- Earths a servo motor's metal shell through its power plug.
- Datum: axis of an M3 tapped hole in the shell's bare floor, z up from that floor, x toward the plug's earth socket. Millimetres.
- Screw: M3 pan head, 5.6 across.
- Plug: takes a blade 0.6 thick (along x) and 1.6 wide, centred at x = 3.9. The connector's face is at z = 4.2 and its shroud ends at z = 9.8.
- Phase blades end at z = 8.4; earth must touch before them and part after them. The nearest is centred at x = 7.5.
- The blade passes a slot in the connector's skin, z 3.1 to 4.2. Below that the room is 6.2 wide, and ends at x = −3.3.
- Resin is poured round it later.
- Current: 9.1 A briefly, or a fault until the amplifier trips.
- 60,000 a year.

The path from screw to plug should have no joint, so a single strap does both jobs. It is stamped from 0.6 mm brass, the blade's own thickness, then bent once and tinned.

A 5.6 mm eye with a 3.2 hole lies under the screw's head and fits the 6.2 mm room. The strap is 3 wide and turns up with an inner radius of one thickness. Its upright starts at x = 3.6, which leaves 0.8 mm beside the head.

At z = 2.8, just under the connector's skin, the strap narrows to the 1.6 mm blade. The blade ends at z = 9.4: 1 mm ahead of the phases and 0.4 mm inside the shroud. Its section is 0.96 mm², so 9.1 A gives 9.5 A/mm² for a short time. The nearest phase blade is 3 mm away through air.

CAD program (CadQuery, mm):

```python
"""Earth contact."""

import cadquery as cq

PLATE_T = 4.2
POWER_T = 0.6
POWER_BLADE = 1.6
EARTH_BLADE_H = 5.2
EARTH_REACH = 3.9
EARTH_EYE = 5.6
EARTH_HOLE = 3.2
EARTH_STRAP = 3
EARTH_SHOULDER = 2.8

CONTACT_R = 0.3
EARTH_BEND_AT = EARTH_REACH - 1.5 * POWER_T  # the bend's inner radius is one thickness
EARTH_HALF = [  # the upright, as (y, z)
    (EARTH_STRAP / 2, 2 * POWER_T), (EARTH_STRAP / 2, EARTH_SHOULDER), (POWER_BLADE / 2, EARTH_SHOULDER),
    (POWER_BLADE / 2, PLATE_T + EARTH_BLADE_H),
]


def make_earth_contact():
    """One strap from the plug's earth socket to an eye that is screwed to the body's bare metal."""
    strap = cq.Workplane("XY").box(EARTH_BEND_AT, EARTH_STRAP, POWER_T, centered=(False, True, False))
    eye = (
        cq.Workplane("XY")
        .circle(EARTH_EYE / 2)
        .extrude(POWER_T)
        .union(strap)
        .moveTo(0, 0)
        .circle(EARTH_HOLE / 2)
        .cutBlind(POWER_T)
    )
    bend = (
        cq.Workplane("YZ", origin=(EARTH_BEND_AT, 0, 0))
        .center(0, POWER_T / 2)
        .rect(EARTH_STRAP, POWER_T)
        .revolve(90, (0, 1.5 * POWER_T), (-1, 1.5 * POWER_T))
    )
    upright = (
        cq.Workplane("YZ", origin=(EARTH_REACH - POWER_T / 2, 0, 0))
        .polyline([*EARTH_HALF, *[(-y, z) for y, z in EARTH_HALF[::-1]]])
        .close()
        .extrude(POWER_T)
        .edges("|X and (not <Z)")
        .fillet(CONTACT_R)
    )
    return eye.union(bend).union(upright)


result = make_earth_contact()
```
